We need the front cover of a robot hand's palm, 1,000 a year, for dry indoor use. It takes the push of a 5 kg object, about 50 N.

Datum: wrist face z = 0, x toward the thumb, y = 0 the seam with the back cover, palm side negative.

- Frame: M2 threads at x = -18, 0, 18, z = 90 (face y = -9.5) and x = ±23, z = 16 (face y = -3.5). Screw heads are 3.8 mm across.
- Wrist collar: 39 mm step up to z = 12.5, shoulder at z = 9.5.
- Knuckle axes from thumb side: z = 105.5, 115.5, 105.5, 101. The closed fingers' first segments reach 7.7 mm below them.
- Thumb: swings 100 degrees about x = 25.5, y = -14. With the frame's lugs that carry it, it needs z = 21.1 to 57 free outward of x = 14. Its leads run inward at z = 32 to 37.
- Circuit board at y = -11.3, to be hidden from the thumb's side.
- Sensor window 4.9 × 11.9 mm at x = 5.8, z = 51.
- A bonded trim panel, 1.1 mm thick, lies flush in the front.

Stay within 90 mm of width and y = -25.

The cover is a curved skin with many openings. Milling it from solid would waste most of the block, so at 1,000 a year I die-cast it in A380 with every opening in the tool, then paint it.

- The wall is 2.3 mm. The panel's recess takes 1.2 mm, panel plus bond, and leaves 1.1 mm of metal behind it.
- The top edge is stepped to follow the staggered knuckles. At the index it lies at z = 96.2, and the closed finger at 97.8.
- Five bosses, 6.4 mm across where they meet the frame, carry the screws. Each leaves a 2 mm floor under the head, which sinks into a 4.2 mm hole.
- The thumb's opening runs from z = 21.2 to 57.3 at the seam, and its draft lowers the floor to 20.9 where the frame's lugs pass. A roof and an inner wall, 1.1 mm thick, line it and hide the board.
- The roof's outer end is bevelled, 20 degrees from upright, for the closing thumb.
- The thumb's opening, the screw holes and the bosses are drafted, so that the casting leaves the die. The window's slot, the edge of the panel's recess and the narrow ledge inside the heel at z = 11.7 would drag if they were straight, so they have 1.5 degrees too.
- The slot is 5 × 12 mm at its inner end and opens toward the front, from where the window goes in. The recess widens toward the front from y = -12, by up to 0.27 mm a side. I ask the panel's designer for the same 1.5 degrees on its edge from there, so that the gap round it stays even.

CAD program (CadQuery, mm):

```python
"""Palm shell."""

import math
import cadquery as cq

DRAFT = 1.5  # degrees, on cast and moulded walls that give no angle of their own
FAR = 60  # reach of a cut that goes right through
GLUE = 0.05  # bond line
PALM_ROWS = [(9.6, -22.5, 22.5, -21.6, 21.6, 2, 2, 2), (12, -27.5, 27.5, -22, 22, 2.1, 2.1, 2.1), (16, -32.3, 33, -22.2, 22.2, 2.3, 2.4, 2.2), (22, -35.2, 37.5, -22.2, 22.4, 2.6, 3, 2.5),
             (30, -36.8, 39.2, -22, 22.5, 2.8, 3.6, 2.8), (45, -38, 39.7, -21.6, 22.6, 2.9, 4.2, 3.5), (70, -39, 40, -20.5, 23, 3, 4.6, 4.3), (90, -39.2, 40.4, -18.6, 23.7, 3.2, 4.6, 4.6),
             (103, -39, 40, -17.4, 23.2, 3.2, 4.6, 4.3), (113, -38.6, 39.5, -16.6, 19.2, 3.2, 4.6, 4), (124, -38, 38.8, -16, 14.5, 3.2, 4.6, 4)]
SHELL_WALL = 2.3
PANEL_T = 1.1
SHELL_TOP = [(-46, 97.5), (-37.8, 97, 1), (-35.8, 91, 2), (-22.5, 91.8, 6), (-19.3, 93.9, 6), (-1.4, 95.3, 2), (0.8, 105.5, 2), (16.6, 105.5, 2), (18.8, 96.2, 2), (36.6, 96.2, 1.5), (37.4, 102.5, 1), (46, 102.7)]
POCKET_X, POCKET_Z, POCKET_R = 13.8, (21.2, 57.3), 4
POCKET_BEVEL_X, POCKET_BEVEL = 38.1, 20  # the pocket's roof ends in a bevel for the closed thumb's cover: where it begins, and its degrees from upright
LINING_T, LINING_Y, LINING_ENDS = 1.3, -10, (40, 36)  # the pocket's roof and inner wall: their thickness, of which the pocket's draft takes 0.2, how deep they reach, and the z and x at which they end
PANEL_EDGE = [(-25.5, 24.5, 4), (16, 24.5), (16, 50), (35.2, 50), (35.2, 110), (-25.5, 110)]
SLOT_AT = (5.8, 51)
SLOT_W = 5
SLOT_H = 12
TOP_SCREWS, HEEL_SCREWS = [(-18, 90), (0, 90), (18, 90)], [(-23, 16), (23, 16)]
BOSS_D = 6.4
HEAD_HOLE_D = 4.2
M2_HOLE = 2.4
BOSS_FLOOR = 2
PLATE_Y = (-9.5, -7)
HEEL_POST_Y = (-3.5, 6.5)
STEP_D = 39
STEP_H = 12.5


def lean(depth, degrees=DRAFT):
    return depth * math.tan(math.radians(degrees))


def rounded(corners, y):
    """A closed wire at y through corners (x, z), or (x, z, radius) where it is rounded."""
    points, stops = [cq.Vector(c[0], y, c[1]) for c in corners], []
    for k, (c, p) in enumerate(zip(corners, points)):
        a, b = (points[k - 1] - p).normalized(), (points[(k + 1) % len(points)] - p).normalized()
        half, r = a.getAngle(b) / 2, c[2] if len(c) > 2 else 0
        stops.append((p + a * (r / math.tan(half)), p + (a + b).normalized() * (r / math.sin(half) - r), p + b * (r / math.tan(half))) if r else (p,))
    edges = []
    for here, there in zip(stops, stops[1:] + stops[:1]):
        if len(here) == 3:
            edges.append(cq.Edge.makeThreePointArc(*here))
        edges.append(cq.Edge.makeLine(here[-1], there[0]))
    return cq.Wire.assembleEdges(edges)


def flared(corners, y, depth, degrees=DRAFT):
    """A block from y toward the palm side that widens on all its walls and keeps its sharp corners. The corners run counterclockwise in (x, z)."""
    grow, wide = lean(depth, degrees), []
    points = [cq.Vector(c[0], c[1], 0) for c in corners]
    for k, (c, p) in enumerate(zip(corners, points)):
        a, b = (p - points[k - 1]).normalized(), (points[(k + 1) % len(points)] - p).normalized()
        scale = grow / (1 + a.dot(b))
        corner = (p.x + (a.y + b.y) * scale, p.y - (a.x + b.x) * scale)
        wide.append((*corner, c[2] + grow) if len(c) > 2 else corner)
    return cq.Solid.makeLoft([rounded(corners, y), rounded(wide, y - depth)], True)


def even(rows, count):
    """Rows at even steps, on curves that pass through the given ones and never overshoot."""
    steps = [math.hypot(b[0] - a[0], max(abs(v - u) for u, v in zip(a[1:5], b[1:5]))) for a, b in zip(rows, rows[1:])]
    rates = [[(v - u) / h for u, v in zip(a, b)] for a, b, h in zip(rows, rows[1:], steps)]
    slopes = [rates[0], *([2 * p * q / (p + q) if p * q > 0 else 0 for p, q in zip(a, b)] for a, b in zip(rates, rates[1:])), rates[-1]]
    out = []
    for i in range(count):
        s, k = i * sum(steps) / (count - 1), 0
        while k < len(steps) - 1 and s > steps[k]:
            s, k = s - steps[k], k + 1
        t, h = s / steps[k], steps[k]
        out.append([(1 + 2 * t) * (1 - t) ** 2 * a + t * (1 - t) ** 2 * h * p + t * t * (3 - 2 * t) * b + t * t * (t - 1) * h * q for a, b, p, q in zip(rows[k], rows[k + 1], slopes[k], slopes[k + 1])])
    return out


def arch(z, x0, x1, mid, crown, left, right, spans=14):
    """Half an outline at z, from x1 over the crown to x0. left, right: 2 is an ellipse, 4 is full."""
    x, half, high, fine = (x0 + x1) / 2, (x1 - x0) / 2, crown - mid, []
    for k in range(401):
        t, power = k * math.pi / 400, 2 / (right if k < 200 else left)
        rise = abs(math.sin(t)) ** power if 0 < k < 400 else 0
        fine.append(cq.Vector(x + (half - lean(abs(high)) * rise) * math.copysign(abs(math.cos(t)) ** power, math.cos(t)), mid + high * rise, z))
    run = [0]
    for a, b in zip(fine, fine[1:]):
        run.append(run[-1] + (b - a).Length)
    points, i = [fine[0]], 0
    for k in range(1, spans):
        s = run[-1] * k / spans
        while run[i + 1] <= s:
            i += 1
        points.append(fine[i] + (fine[i + 1] - fine[i]) * ((s - run[i]) / (run[i + 1] - run[i])))
    points.append(fine[-1])
    ways = [cq.Vector(-lean(abs(high)), way * high, 0).normalized() * (run[-1] / spans) for way in (1, -1)]
    return cq.Edge.makeSpline(points, tangents=ways, parameters=[float(k) for k in range(spans + 1)], scale=False)


def palm_half(wall=0):
    """The palm's front; with wall, the room inside it, which reaches past the seam and the top."""
    rows, wires = [list(r) for r in PALM_ROWS], []
    for k, row in enumerate(rows if wall else []):
        below, above = PALM_ROWS[max(k - 1, 0)], PALM_ROWS[min(k + 1, len(rows) - 1)]
        slope = math.atan2(above[2] - below[2], above[0] - below[0])
        inset = wall * math.cos(slope)
        row[:5] = row[0] + wall * max(math.sin(slope), 0) + (row[0] == above[0]), row[1] + inset, row[2] - inset, row[3] + wall, row[4] - wall
    seam = 0.5 if wall else 0
    for z, x0, x1, front, _, left, right, _ in even(rows, 36):
        bow = arch(z, x0, x1, seam, front, left, right)
        wires.append(cq.Wire.assembleEdges([bow, cq.Edge.makeLine(cq.Vector(x0, seam, z), cq.Vector(x1, seam, z))]))
    if wall:  # the room's lower end rises away from the seam, which drafts the ledge inside the heel
        low = rows[0][0]
        wires[0] = wires[0].rotate(cq.Vector(0, seam, low), cq.Vector(1, seam, low), -DRAFT)
    return cq.Solid.makeLoft(wires)


def peg(at, y0, y1, d0, draft=DRAFT):
    """A round boss or core along y at (x, z), d0 across at y0, that narrows toward y1."""
    return cq.Solid.makeCone(d0 / 2, d0 / 2 - lean(abs(y1 - y0), draft), abs(y1 - y0), cq.Vector(at[0], y0, at[1]), cq.Vector(0, math.copysign(1, y1 - y0), 0))


def above(edge):
    """All that lies over a shell's top edge, which falls away from the seam."""
    wire = rounded([*edge, (edge[-1][0], 140), (edge[0][0], 140)], 1).translate(cq.Vector(0, 0, lean(1)))
    return cq.Solid.extrudeLinear(wire, [], cq.Vector(0, -31, -lean(31)))


def shell_openings():
    """The top edge, the thumb's pocket and the slot."""
    (floor, roof), rise = POCKET_Z, (FAR - POCKET_BEVEL_X) / math.tan(math.radians(POCKET_BEVEL))
    pocket = flared([(POCKET_X, floor, POCKET_R), (FAR, floor), (FAR, roof + rise), (POCKET_BEVEL_X, roof), (POCKET_X, roof, POCKET_R)], 1, 26, 1)
    x, z = SLOT_AT
    slot = flared([(x + u * SLOT_W / 2, z + v * SLOT_H / 2, 0.5) for u, v in ((-1, -1), (1, -1), (1, 1), (-1, 1))], -18.5, 8)  # from just inside the wall
    return [above(SHELL_TOP), pocket, slot]


def shell_screws():
    """Each screw of the palm shell, and the y at which its boss meets the frame."""
    return [(at, PLATE_Y[0]) for at in TOP_SCREWS] + [(at, HEEL_POST_Y[0]) for at in HEEL_SCREWS]


def neck_hole():
    return cq.Solid.makeCylinder(STEP_D / 2 + 0.1, STEP_H + 0.3)


def under_heel():
    low = PALM_ROWS[0][0]
    return cq.Workplane("YZ").polyline([(1, low), (-25, low + 0.35), (-25, 0), (1, 0)]).close().extrude(FAR, both=True)


def palm_shell_outside():
    recess = cq.Workplane(obj=flared(PANEL_EDGE, -12, 20))  # from just behind the recess's floor
    recess = recess.cut(cq.Workplane(obj=palm_half(PANEL_T + 2 * GLUE)))
    outside = cq.Workplane(obj=palm_half()).cut(recess)
    for cut in shell_openings():
        outside = outside.cut(cq.Workplane(obj=cut))
    outside = outside.cut(under_heel())
    for at, y in shell_screws():
        outside = outside.cut(cq.Workplane(obj=peg(at, y - BOSS_FLOOR, -26, HEAD_HOLE_D, -DRAFT)))
    return outside


def pocket_lining():
    """What stands inside the shell for the roof and inner wall of the thumb's pocket, which hide the driver board. The wall ends above the thumb's leads."""
    (low, right), left, top = LINING_ENDS, POCKET_X - LINING_T, POCKET_Z[1] + LINING_T
    return flared([(left, low), (right, low), (right, top), (left, top, POCKET_R + LINING_T)], LINING_Y, 14, 1)


def shell_room():
    room = cq.Workplane(obj=palm_half(SHELL_WALL)).union(cq.Workplane(obj=neck_hole()))
    for at, y in shell_screws():
        room = room.cut(cq.Workplane(obj=peg(at, y, -26, BOSS_D, -DRAFT)))
    room = room.cut(cq.Workplane(obj=pocket_lining()))
    for at, y in shell_screws():
        room = room.union(cq.Workplane(obj=peg(at, y + 0.5, y - (BOSS_FLOOR + 0.5), M2_HOLE, 1)))
    return room


result = palm_shell_outside().cut(shell_room())
```
